Behind a nine-way plug, thin 0.7 mm wires fan out of a 6 mm lead. A two-piece shell has to cover them and carry a 50 N pull past them, from the lead to the plug. Design the piece so that two of the same close on each other: 40,000 a year.

The plug is 13.9 square. Round it runs a groove 0.7 deep and 1.5 wide, and 3.1 of plug remains behind it. The lead wears a soft heat-shrink sleeve, 6.8 across in all, and lies on the plug's axis. The shell has to open again for repairs.

It works indoors in a dry place, and nothing limits its length or girth.

Two like halves need one mould, provided that everything on one side of the axis meets its partner on the other. PA6-GF30 is tough and stiff enough for thin walls.

The front wall is 1.4 thick and sits in the plug's groove, so a pull can't draw the plug out. Behind it is a room 13.4 wide where the wires fan out. Then a solid bridge holds the lead in a 6.4 bore. Two ribs with a bore of 5.6 bite 0.6 a side into the sleeved lead and carry the pull.

Two M2 screws go through the bridge, right beside the lead, where the clamping is needed. Each half has a round pocket for a screw's head on one side and a hexagonal one for a nut on the other. Turned over, head meets nut. Their seats are 8.2 apart, so a 10 mm screw fills its nut. Each half is 25.5 long and steps down from 8.3 to 6.3 high toward the lead.

The model, in build123d:

```python
"""Backshell half. Both halves are alike: one pocket takes a screw's head, the other the opposite screw's nut."""

import math
from build123d import *

EDGE_R = 0.6
WAY_PITCH = 4.14
PLUG_NECK, PLUG_HELD = 0.7, 4.6  # the groove that a backshell grips, and its place from the rear
SHELL_L, SHELL_W, SHELL_H, SHELL_LOW = 25.5, 16.2, 8.3, 6.3
SHELL_SLOPE = (6, 13)
SHELL_WALL, SHELL_DRAFT, SHELL_EDGE_R = 1.4, 1, 0.4
SHELL_SCREW_AT = (18.5, 5.1)
SHELL_SEAT_Z, SHELL_BRIDGE_L, SHELL_GRIP_D = 4.1, 6.4, 6.4
SHELL_RIB_D, SHELL_RIB_W, SHELL_RIBS = 5.6, 1, (16.8, 20.2)  # two ribs bite into the sleeved lead
SHELL_HEAD_D, SHELL_NUT_AF, SHELL_HOLE_D = 4.2, 4.1, 2.2


def lean(height, angle):
    return height * math.tan(math.radians(angle))


def tube(outside, inside, length):
    with BuildPart() as ring:
        with BuildSketch():
            Circle(outside / 2)
            Circle(inside / 2, mode=Mode.SUBTRACT)
        extrude(amount=length)
    return ring.part


def plug_side(rows):
    return round((rows - 1) * WAY_PITCH + 5.6, 1)


def shell_skin():
    with BuildPart() as skin:
        with BuildSketch():
            with Locations((SHELL_L / 2, 0)):
                RectangleRounded(SHELL_L, SHELL_W, EDGE_R)
        extrude(amount=SHELL_H, taper=SHELL_DRAFT)
        with BuildSketch(Plane.XZ):
            Polygon((SHELL_SLOPE[0], SHELL_H), (SHELL_SLOPE[1], SHELL_LOW), (SHELL_L, SHELL_LOW), (SHELL_L, SHELL_H), align=None)
        extrude(amount=SHELL_W, both=True, mode=Mode.SUBTRACT)
        fillet([e for e in skin.edges() if e.bounding_box().min.Z > SHELL_LOW - 0.01], SHELL_EDGE_R)
    return skin.part


def shell_room():
    plug, (x, _) = plug_side(3) + 0.1, SHELL_SCREW_AT
    neck, low = plug - 2 * PLUG_NECK, SHELL_LOW - SHELL_WALL
    with BuildPart() as room:
        for start, end, width, height in ((-SHELL_WALL, PLUG_HELD, neck, neck / 2), (SHELL_WALL, PLUG_HELD + 0.3, plug, plug / 2), (PLUG_HELD, x - SHELL_BRIDGE_L / 2, SHELL_W - 2 * SHELL_WALL, SHELL_H - SHELL_WALL),
                                          (x + SHELL_BRIDGE_L / 2, SHELL_L - SHELL_WALL, SHELL_W - 2 * SHELL_WALL, low)):
            with BuildSketch():
                with Locations(((start + end) / 2, 0)):
                    Rectangle(end - start, width + 2 * lean(height, SHELL_DRAFT) * (start < PLUG_HELD))
            extrude(amount=height, taper=SHELL_DRAFT)
        with BuildSketch(Plane.XZ):
            Polygon((SHELL_SLOPE[0], SHELL_H - SHELL_WALL), (SHELL_SLOPE[1], low), (SHELL_L, low), (SHELL_L, SHELL_H), (SHELL_SLOPE[0], SHELL_H), align=None)
        extrude(amount=SHELL_W, both=True, mode=Mode.SUBTRACT)
        with BuildSketch(Plane.YZ.offset(SHELL_SLOPE[1])):
            Circle(SHELL_GRIP_D / 2)
        extrude(amount=SHELL_L - SHELL_SLOPE[1])
        with Locations(*[Plane.YZ.offset(rib - SHELL_RIB_W / 2) for rib in SHELL_RIBS]):
            add(tube(SHELL_GRIP_D, SHELL_RIB_D, SHELL_RIB_W), mode=Mode.SUBTRACT)
    return room.part


x, y = SHELL_SCREW_AT
with BuildPart() as half:
    add(shell_skin())
    add(shell_room(), mode=Mode.SUBTRACT)
    with BuildSketch(Plane.XY.offset(SHELL_SEAT_Z)):
        with Locations((x, -y)):
            Circle(SHELL_HEAD_D / 2)
        with Locations((x, y)):
            RegularPolygon(SHELL_NUT_AF / 2, 6, major_radius=False)
    extrude(amount=SHELL_H, mode=Mode.SUBTRACT)
    with Locations((x, y), (x, -y)):
        Hole(SHELL_HOLE_D / 2)

result = half.part
```
